Owners of a hobby robot car mount their battery, boards and a servo on this top plate. Positions are from the point midway between the axles, nose toward -x.

Requirements:
- Carry 10 N anywhere near the middle.
- Stand on pillars with M3 screws at (-97.5, ±44.5) and (96, ±53.5). Steel edges 0.6 mm under the plate, at x = ±26.5 to ±50.5 and y = ±40.6 to ±42.6, may prop it when it sags.
- Clear four tyres, 64 mm across, centred at x = ±55.5, from y = ±46 outward; their axles are 13.3 mm below the plate.
- Seat a standard servo at (-94.5, 0), lengthwise: case up to 40.7 x 20 mm, screws on 48 to 49.5 x 10 mm.
- Let motor leads up at the middle and the tail.
- Take M3 stand-offs; the pattern changes yearly and must not need a new tool.
- Stay within 300 x 160 mm.

Quantity: 30,000 a year, for indoor use.

The yearly change of pattern rules out a mould or a punch, so the plate is laser cut. Acrylic 3 mm thick insulates the boards.

On its pillars alone, 193.5 mm apart, even a solid 86 mm strip would sag 2.6 mm under 10 N. It therefore settles on the steel edges, and the waist must cover them. At 43 mm from the centre line it does, and still clears the tyres by 3 mm. The side tabs stop at x = ±22, which leaves 4.4 mm to the tyres at the plate's underside.

The servo window is 41.2 x 20.5 mm. Its four holes are 4 mm on 48.5 x 10 mm, so M3 screws reach both ends of the 48 to 49.5 mm range. Notches at the window's ends clear the ribs under the servo's lugs.

Two triangles pass the leads, with corners rounded at 5.5 mm against cracking. Rows of 3.2 mm holes and a cross slot of the same width take M3 hardware. Two long slots run along the sides.

The model, in build123d:

```python
"""Upper deck."""

from math import hypot, sqrt
from build123d import *

DECK_T = 3
M3_CLEAR = 3.2  # ISO 273 fine; every small hole of this deck passes an M3 screw or stand-off
NOSE_X, NOSE_R = -140, 76
TAIL_X, TAIL_R = 130, 75
ARCH_X, WAIST_Y = 90, 43
TAB_X, TAB_Y, TAB_R = 22, 67, 3
TIP_R, ARCH_R = 1.5, 1
PILLARS = [(-97.5, 44.5), (96, 53.5)]
WING_OUTER = [(-97.5, 64), (-105, 59.5), (-112.5, 54), (-119.5, 47), (-126, 38), (-97.5, 56)]
WING_MIDDLE = [(-105, 50.5), (-112.5, 45.5), (-120, 39), (-120, 29.5)]
WING_INNER = [(-105, 40.5), (-112.5, 35)]
HOLE_PITCH = 7.5
TAIL_HOLES = [(105, 45), (110, 39.5), (115, 34.5), (120, 29)] + [(123, k * HOLE_PITCH) for k in range(4)]
TRIANGLE_R = 5.5
TAIL_TRIANGLE = (77, 108, 34.5)  # x of its base, x of its apex, half its base
NOSE_HOLES = [(-135, 0), (-135, HOLE_PITCH)]
NOSE_SLOT = (-125.5, 65, 3.2)  # x, length, width
SERVO_X, SERVO_L, SERVO_W, SERVO_R = -94.5, 41.2, 20.5, 0.5
SERVO_HOLE_D, SERVO_HOLE_PITCH = 4, (48.5, 10)
SERVO_NOTCH = (SERVO_HOLE_PITCH[0] + SERVO_HOLE_D, 2.2)  # for the ribs of its lugs: length over both, width
SERVO_SLOT = (24, 45.5, 5)  # y, length, width
SIDE_SLOT = (34.5, 78, 5.5)  # y, length, width
MIDDLE_TRIANGLE = (7, -25.5, 33.5)
BOARD_HOLES = [(-37, 23.5), (-32.5, 25.5), (-28, 13), (19.5, 26)]
SWITCH_HOLE, SWITCH_HOLE_D = (101, 33.5), 6
UPPER_TAIL_HOLES = [(98, 23), (116.5, 0), (116.5, HOLE_PITCH)]
RIGHT_ONLY_HOLES = [(-27, 21.5), (93.5, 21)]


def both(points):
    """Points and their mirror images across the centre line."""
    return [(x, s * y) for x, y in points for s in ((1, -1) if y else (1,))]


def near(vertices, points, within=0.01):
    return [v for v in vertices if any(hypot(v.X - x, v.Y - y) < within for x, y in points)]


def deck_outline():
    nose_y = sqrt(NOSE_R**2 - (NOSE_X + NOSE_R + ARCH_X) ** 2)
    tail_y = sqrt(TAIL_R**2 - (TAIL_X - TAIL_R - ARCH_X) ** 2)
    side = [(-ARCH_X, nose_y), (-ARCH_X, WAIST_Y), (-TAB_X, WAIST_Y), (-TAB_X, TAB_Y),
            (TAB_X, TAB_Y), (TAB_X, WAIST_Y), (ARCH_X, WAIST_Y), (ARCH_X, tail_y)]
    with BuildSketch() as outline:
        with BuildLine():
            Polyline(side)
            Polyline([(x, -y) for x, y in side])
            ThreePointArc((-ARCH_X, nose_y), (NOSE_X, 0), (-ARCH_X, -nose_y))
            ThreePointArc((ARCH_X, tail_y), (TAIL_X, 0), (ARCH_X, -tail_y))
        make_face()
        fillet(near(outline.vertices(), both([side[0], side[-1]])), TIP_R)
        fillet(near(outline.vertices(), both(side[3:5])), TAB_R)
        fillet(near(outline.vertices(), both(side[1:3] + side[5:7])), ARCH_R)
        with Locations(both(PILLARS + WING_OUTER + WING_INNER + TAIL_HOLES)):
            Circle(M3_CLEAR / 2, mode=Mode.SUBTRACT)
    return outline.sketch


def triangle(base_x, apex_x, half):
    way = 1 if apex_x > base_x else -1
    with BuildSketch() as opening:
        Polygon((base_x, way * half), (base_x, -way * half), (apex_x, 0), align=None)
        fillet(opening.vertices(), TRIANGLE_R)
    return opening.sketch


with BuildPart() as deck:
    with BuildSketch():
        add(deck_outline())
        with Locations(both(WING_MIDDLE + NOSE_HOLES + BOARD_HOLES + UPPER_TAIL_HOLES) + RIGHT_ONLY_HOLES):
            Circle(M3_CLEAR / 2, mode=Mode.SUBTRACT)
        with Locations(both([SWITCH_HOLE])):
            Circle(SWITCH_HOLE_D / 2, mode=Mode.SUBTRACT)
        with Locations((NOSE_SLOT[0], 0)):
            SlotOverall(*NOSE_SLOT[1:], rotation=90, mode=Mode.SUBTRACT)
        with Locations((SERVO_X, 0)):
            RectangleRounded(SERVO_L, SERVO_W, SERVO_R, mode=Mode.SUBTRACT)
            SlotOverall(*SERVO_NOTCH, mode=Mode.SUBTRACT)
            with GridLocations(*SERVO_HOLE_PITCH, 2, 2):
                Circle(SERVO_HOLE_D / 2, mode=Mode.SUBTRACT)
        with Locations(both([(SERVO_X, SERVO_SLOT[0])])):
            SlotOverall(*SERVO_SLOT[1:], mode=Mode.SUBTRACT)
        with Locations(both([(0, SIDE_SLOT[0])])):
            SlotOverall(*SIDE_SLOT[1:], mode=Mode.SUBTRACT)
        add(triangle(*MIDDLE_TRIANGLE), mode=Mode.SUBTRACT)
        add(triangle(*TAIL_TRIANGLE), mode=Mode.SUBTRACT)
    extrude(amount=DECK_T)

result = deck.part
```
